Two site cables climb inside a steel post and enter glands higher up. The glands must not carry the cables' weight, so this part holds two bought clamps just behind the post's service opening.

The post is a hollow section 120 × 80 × 3 mm to EN 10219, nominally 114 mm wide inside. Measure x from its centre, to the right as seen from the front. The clamps' seating face is upright, faces the rear opening, and lies 54 mm behind the post's front face, 705 mm above the ground.

- Supply cable: 18.4 mm thick, at x = −26. Its clamp's M5 screw sits 16.7 mm to the right of the cable's axis.
- LAN cable: 6 mm thick, at x = +18. Its screw sits 10.5 mm to the right.
- Both clamps are 12 mm wide along the cable.

The fitter works through the opening with one hand and cannot hold a nut behind. The load is only a few newtons. Damp air, −35 to +55 °C. Yearly need: 20,000.

A plain steel bar across the post does this job: 112 × 16 × 5 mm, in S235. It is 2 mm shorter than the nominal inside width, since the section may be 0.96 mm narrower outside and each wall 0.3 mm thicker, which leaves 112.4 mm: there a bar with only 0.2 mm of nominal play would be 1.4 mm too long. Centred in a nominal post, its ends lie about 1 mm from the side walls, which the welds bridge.

The load is tiny, so the thread sets the thickness. In 5 mm of steel an M5 screw finds six turns, and the fitter needs no nut. The two holes lie at x = −9.3 and +28.5, which puts each cable on its own line. At 16 mm high, the bar backs the 12 mm clamps with 2 mm to spare above and below.

The blank is stamped. The holes are drilled and tapped in a jig, since a punch for the 4.2 mm core hole would be thinner than the sheet and would soon break. Corners of 2.5 mm radius and tumbling leave no sharp edge against a cable sheath. The bar is coated together with the welded post, with plugs in its two threads, since primer and powder would clog them.

CAD program (build123d, mm):

```python
"""Cable bar. The origin is the middle of its front face: x as in the brief, y down, z to the rear; the clamps sit on z = 5."""

from math import radians, tan
from build123d import *

COLUMN_W = 120
COLUMN_WALL = 3
CABLE_BAR_T = 5
CABLE_BAR_SIZE = (COLUMN_W - 2 * COLUMN_WALL - 2, 16)  # the post's tolerances may leave only 112.4 inside
CLAMP_T = 1.5
CLAMP_TAB = 6
SUPPLY_X = -26
DATA_CLAMP_X = 18
SUPPLY_D = 18.4
DATA_D = 6
CLAMP_SCREWS = [(x + d / 2 + CLAMP_T + CLAMP_TAB, 0) for x, d in ((SUPPLY_X, SUPPLY_D), (DATA_CLAMP_X, DATA_D))]
CUT = Mode.SUBTRACT
UPRIGHT = (Align.CENTER, Align.CENTER, Align.MIN)


def rounded(size, radius=0, plane=Plane.XY, at=(0, 0)):
    with BuildSketch(plane) as sketch:
        with Locations(at):
            RectangleRounded(*size, radius) if radius else Rectangle(*size)
    return sketch.sketch


def post(d, z0, z1, at=((0, 0),), draft=0, mode=Mode.ADD):
    """Round bosses or holes, d across at z0, narrowing toward z1."""
    radii = [d / 2, d / 2 - abs(z1 - z0) * tan(radians(draft))]
    with Locations(*[(x, y, min(z0, z1)) for x, y in at]):
        if draft:
            Cone(*(radii if z1 > z0 else radii[::-1]), abs(z1 - z0), align=UPRIGHT, mode=mode)
        else:
            Cylinder(d / 2, abs(z1 - z0), align=UPRIGHT, mode=mode)


def hole(d, z0, z1, at=((0, 0),), draft=0):
    post(d, z0, z1, at, draft, CUT)


def pad(size, z0, z1, at=(0, 0), radius=0, draft=0, mode=Mode.ADD):
    """A rectangular pad, rib or pocket of that size at z0, narrowing toward z1."""
    plane = Plane((*at, z0), x_dir=(1, 0, 0), z_dir=(0, 0, z1 - z0))
    extrude(rounded(size, radius, plane), abs(z1 - z0), taper=draft, mode=mode)


with BuildPart() as part:
    pad(CABLE_BAR_SIZE, 0, CABLE_BAR_T, radius=CABLE_BAR_T / 2)
    hole(5, 0, CABLE_BAR_T, CLAMP_SCREWS)  # tapped M5

result = part.part
```
